A mill's head slides up and down on this fixed piece, which joins four guide blocks and a ball-nut block to the carriage plate behind them. From its middle, with depth measured from the head's rail seat, the blocks end at 45 deep and stand 50 above and below, 56 either side, with M5 threads at ±15 and ±16; the nut block, also at 45, is 15 below the middle, with M5 threads at ±12 and ±21; the plate is at 60, with M6 screws 40 above and below at ±56 and a dowel between each pair. The head's back sheet and seals fill 54.5 to 58.5, open to this piece only in two 20 mm slots at ±56, and parts of the head leave 75 below the middle and 79 above it, 81.5 to the left and, at a hole plug, 80 to the right. The nut pushes with up to 2,100 N, a cut adds 29 N·m, and 60 are needed a year.

The load has to cross a moving cover, so only two narrow ribs may reach the plate. I mill plate and ribs from one piece of aluminium, which puts no joint at the rib roots, where the cutting moment passes.

The plate is 145 x 158 and 7 thick, which leaves 2.5 mm to the seals. Its M5 button-head screws sit in counterbores 3 deep, so their heads, 2.75 high, stay below the surface. The clearance holes let guides and nut settle before tightening.

The ribs are 12 wide, 4 mm clear of each slot edge, and 120 long. Each end narrows over 13 mm to a 1.5 mm nose that parts the seal's lips as the head moves. Per rib there are two M6 threads 80 apart and a reamed dowel hole between them. The 29 N·m makes about 360 N on each row of two screws.

The model, in build123d:

```python
"""Z saddle, lying with its ribs up: x points up the mill, y across it, and z is the depth from the head's rail seat."""

from collections import namedtuple
from build123d import *

CLEARANCE = {3: 3.4, 4: 4.5, 5: 5.5, 6: 6.6}
COUNTERBORE = {5: 10, 6: 11}
DOWEL_L = 16
DOWEL_TIGHT = 4.98
LEAD_IN = 0.5
BACK = (0, 1, 0)
UP = (0, 0, 1)
DOWN = (0, 0, -1)
SIDES = (-1, 1)


def span(size, middle=0):
    return middle - size / 2, middle + size / 2


DEPTH = 835
RAIL_W = 40
RAIL_BOLTS = 15
GUIDE, GUIDE_BOLTS = 45, (15, 16)  # SBR16UU: 45 square, its top 45 over the seat
SADDLE_T = 7
SADDLE_SEAT = 3
RIB_W = 12
RIB_TIP = 1.5
SADDLE_TOP = GUIDE + SADDLE_T
RIB_TOP = 72
NUT_FLANGE = (48, 40, 10)
NUT_BLOCK, NUT_BLOCK_BOLTS = (40, 52, 43), (12, 21)
HOUSING_L = 69
HOUSING_FLANGE = 10
HOUSING_BOLTS = (-24, -44)
BOLT_Y = 22
RETAINER = (5, 54, 38)
END_BOLT = -14.5
HOUSING_DOWEL, END_DOWEL = sum(HOUSING_BOLTS) / 2, -5
BUFFER = 10
SENSOR_Y = 31.6
SENSOR_BOLTS = (10, 16)
OVERRUN = 2  # from each limit switch to its buffer


class Stage(namedtuple("Stage", "name frame pose low travel lead gauge blocks nut rail bolts sense", defaults=[1])):
    """One linear axis: the saddle's middle stands at pose, and runs from low through its travel; with sense -1 the saddle stands and the rails travel."""

    high = property(lambda a: a.low + a.travel + 2 * OVERRUN)
    stops = property(lambda a: [a.sense * (u - a.pose) for u in (a.low, a.high)])
    motor = property(lambda a: a.high + a.nut + NUT_BLOCK[0] / 2 + BUFFER + RETAINER[0] + HOUSING_L)
    end = property(lambda a: a.low + a.nut - NUT_BLOCK[0] / 2 - NUT_FLANGE[2] - BUFFER)
    pocket = property(lambda a: ((a.motor - HOUSING_FLANGE - 4, DEPTH), span(72)))  # open to the end, for the driver and to draw the motor
    sensors = property(lambda a: [(a.low + a.nut - NUT_BLOCK[0] / 2 - OVERRUN, SENSOR_Y), (a.high + a.nut + NUT_BLOCK[0] / 2 - 3 * OVERRUN, -SENSOR_Y)])
    rail_holes = property(lambda a: [(u, s * a.gauge + t * RAIL_BOLTS) for s in SIDES for u in a.bolts for t in SIDES])
    guides = property(lambda a: [(u * a.blocks, s * a.gauge) for s in SIDES for u in SIDES])
    guide_holes = property(lambda a: [p for g in a.guides for p in four(*GUIDE_BOLTS, *g)])
    nut_holes = property(lambda a: four(*NUT_BLOCK_BOLTS, a.nut))
    housing_holes = property(lambda a: [(a.motor + u, s * BOLT_Y) for u in HOUSING_BOLTS for s in SIDES])
    end_holes = property(lambda a: [(a.end + END_BOLT, s * BOLT_Y) for s in SIDES])
    sensor_holes = property(lambda a: [(u + bolt, v) for u, v in a.sensors for bolt in SENSOR_BOLTS])
    dowel_holes = property(lambda a: [(u, s * BOLT_Y) for u in (a.motor + HOUSING_DOWEL, a.end + END_DOWEL) for s in SIDES])
    datum = property(lambda a: a.gauge + RAIL_W / 2)


BRIDGE_SEAT = 589
HEAD_X = 76
HEAD_SEAT = 445
Z = Stage("Z", Plane((HEAD_X, HEAD_SEAT, 0), UP, BACK).location, 437, 316, 140, 4, 56, 50, -15, (241, 535), range(305, 456, 150), -1)
CARRIAGE = (246, 182, 12)
CARRIAGE_Y = BRIDGE_SEAT - RIB_TOP - CARRIAGE[2]
Z_SADDLE, Z_RIB, Z_RIB_NOSE, Z_RIB_Y, Z_RIB_TOP, Z_RIB_BOLTS = (2 * Z.blocks + GUIDE, 158), span(120), 13, Z.gauge, CARRIAGE_Y - HEAD_SEAT, span(80)


def four(a, b, u=0, v=0):
    return [(u + s * a, v + t * b) for s in SIDES for t in SIDES]


def at_z(z, points):
    return [(*p, z) for p in points]


def facing(point, way):
    return Plane(origin=point, z_dir=way).location


def outline(corners):
    """A sketch through corners (u, v), or (u, v, radius)."""
    with BuildSketch() as sketch:
        Polygon(*[c[:2] for c in corners], align=None)
        for c in corners:
            if len(c) > 2 and c[2]:
                fillet(sketch.vertices().sort_by_distance((c[0], c[1], 0))[0], c[2])
    return sketch.sketch


def prism(sketch, axis, limits, mode=Mode.ADD):
    """Extrudes a sketch along x (drawn in y, z), y (x, z) or z (x, y)."""
    low, high = sorted(limits)
    plane = {"x": Plane.YZ.offset(low), "y": Plane.XZ.offset(-high), "z": Plane.XY.offset(low)}[axis]
    extrude(plane * sketch, high - low, dir=plane.z_dir, mode=mode)


def block(x, y, z, mode=Mode.ADD):
    with Locations((sum(x) / 2, sum(y) / 2, sum(z) / 2)):
        Box(abs(x[1] - x[0]), abs(y[1] - y[0]), abs(z[1] - z[0]), mode=mode)


def turned(profile, points=((0, 0, 0),), way=UP, mode=Mode.ADD):
    """A body of revolution through (diameter, distance) at each point, along way."""
    corners = [(0, 0, profile[0][1])] * (profile[0][0] > 0) + [(d / 2, 0, h) for d, h in profile] + [(0, 0, profile[-1][1])] * (profile[-1][0] > 0)
    solid = Solid.revolve(Face(Wire.make_polygon(corners)), 360, Axis.Z)
    with Locations(*[facing(p, way) for p in points]):
        add(solid, mode=mode)


def rod(d, limits, points=((0, 0, 0),), way=UP, mode=Mode.ADD):
    turned([(d, limits[0]), (d, limits[1])], points, way, mode)


def drilled(points, way, d, depth):
    rod(d, (0, depth), points, way, Mode.SUBTRACT)


def counterbored(points, way, m, seat, depth):
    turned([(COUNTERBORE[m], 0), (COUNTERBORE[m], seat), (CLEARANCE[m], seat), (CLEARANCE[m], depth)], points, way, Mode.SUBTRACT)


def reamed(points, way, d, depth, blind=False):
    """A dowel hole with its lead-in."""
    floor = [(d - 0.2, depth), (d - 0.2, depth + 0.5), (0, depth + 0.5 + 0.3 * (d - 0.2))] if blind else []
    turned([(d + 2 * LEAD_IN, 0), (d, LEAD_IN), (d, depth), *floor], points, way, Mode.SUBTRACT)


def rib_flank(run, nose):
    """One side of a saddle's rib: a wedge at each end parts the seal's lips."""
    return [(run[0], RIB_TIP / 2), (run[0] + nose, RIB_W / 2), (run[1] - nose, RIB_W / 2), (run[1], RIB_TIP / 2)]


def mirrored(side, middle=0):
    return outline([(u, middle + v) for u, v in side] + [(u, middle - v) for u, v in side[::-1]])


def z_saddle_ribs():
    return [mirrored(rib_flank(Z_RIB, Z_RIB_NOSE), side * Z_RIB_Y) for side in SIDES]


Z_RIB_HOLES = [(u, s * Z_RIB_Y) for u in Z_RIB_BOLTS for s in SIDES]
Z_RIB_DOWELS = [(sum(Z_RIB_BOLTS) / 2, s * Z_RIB_Y) for s in SIDES]

with BuildPart() as saddle:
    block(span(Z_SADDLE[0]), span(Z_SADDLE[1]), (GUIDE, SADDLE_TOP))
    for rib in z_saddle_ribs():
        prism(rib, "z", (SADDLE_TOP, Z_RIB_TOP))
    counterbored(at_z(SADDLE_TOP, Z.guide_holes + Z.nut_holes), DOWN, 5, SADDLE_SEAT, SADDLE_T)
    drilled(at_z(Z_RIB_TOP, Z_RIB_HOLES), DOWN, 6, Z_RIB_TOP - GUIDE)
    reamed(at_z(Z_RIB_TOP, Z_RIB_DOWELS), DOWN, DOWEL_TIGHT, DOWEL_L / 2, blind=True)

result = saddle.part
```
